This is what the user holds on a loaded wheelbarrow. It covers the end of a galvanised steel handle tube, 32.1 mm outside diameter, cut square and open. Taking that end as datum, the tube is straight for 150 mm, so keep within that.

Each hand lifts up to 241 N, and pulls along the tube with about 80 N when the barrow is hauled backwards up a ramp. The grip mustn't turn or creep off, with bare wet hands or with gloves, in frost or in summer sun. The open end has to be closed against rain. It goes on last, pushed home by hand by one person. We use two on every barrow, so 4,000 a year.

Hold on the tube has to come from the fit alone, so I choose a soft, stretchy TPE sleeve with a bore of 31 mm on the 32.1 mm tube. Sixteen ribs along the bore stand 0.5 mm proud and bite harder, against turning as well as pulling. The mouth opens to 33 mm over about its last 2 mm, which lets the tube start by hand. Whether it holds 80 N when wet is to be tested.

The sleeve is 110 mm long, enough for a gloved hand, with a wall of about 3 mm. A 39 mm collar and cap at the two ends stand up to 1 mm above the body and help to keep the hand from sliding off. A 3.5 mm end wall closes the tube and sets the depth.

It is injection moulded. The two halves part along its length, and the fluted core pin pulls out of the mouth, as the ribs run straight.

CAD program (CadQuery, mm):

```python
"""Grip. A closed sleeve with a collar, a belly and a swollen cap; the handle's end bears on z = 0, the mouth points to -z."""

import cadquery as cq

GRIP_L, GRIP_D, GRIP_SWELL, GRIP_END, GRIP_BORE = 110, 37, 39, 3.5, 31
GRIP_COLLAR, GRIP_CAP, GRIP_BELLY = 10, 16, 0.5
GRIP_RIBS, GRIP_RIB_H, GRIP_RIB_R = 16, 0.5, 1.5  # a knurl of ribs in the bore bites on the handle
GRIP_MOUTH, GRIP_LEAD = 33, 3  # a cone leads the handle in

r, swell, mouth = GRIP_D / 2, GRIP_SWELL / 2, GRIP_END - GRIP_L

sleeve = (
    cq.Workplane("XZ")
    .moveTo(0, GRIP_END)
    .lineTo(0, 0)
    .lineTo(GRIP_BORE / 2, 0)
    .lineTo(GRIP_BORE / 2, mouth)
    .lineTo(r, mouth)
    .threePointArc((swell, mouth + GRIP_COLLAR / 2), (r, mouth + GRIP_COLLAR))
    .threePointArc((r + GRIP_BELLY, mouth / 2), (r, -GRIP_CAP))
    .lineTo(swell, -GRIP_END)
    .lineTo(swell, GRIP_END)
    .close()
    .revolve(360, (0, 0, 0), (0, 1, 0))
    .faces(">Z")
    .edges()
    .fillet(1.5 * GRIP_END)
)

ribs = (
    cq.Workplane("XY")
    .polarArray(GRIP_BORE / 2 - GRIP_RIB_H + GRIP_RIB_R, 180 / GRIP_RIBS, 360, GRIP_RIBS)
    .circle(GRIP_RIB_R)
    .extrude(mouth)
)

lead = cq.Workplane(
    obj=cq.Solid.makeCone(
        GRIP_MOUTH / 2, GRIP_BORE / 2 - 2 * GRIP_RIB_H, GRIP_LEAD, pnt=cq.Vector(0, 0, mouth)
    )
)

result = sleeve.union(ribs).cut(lead)
```
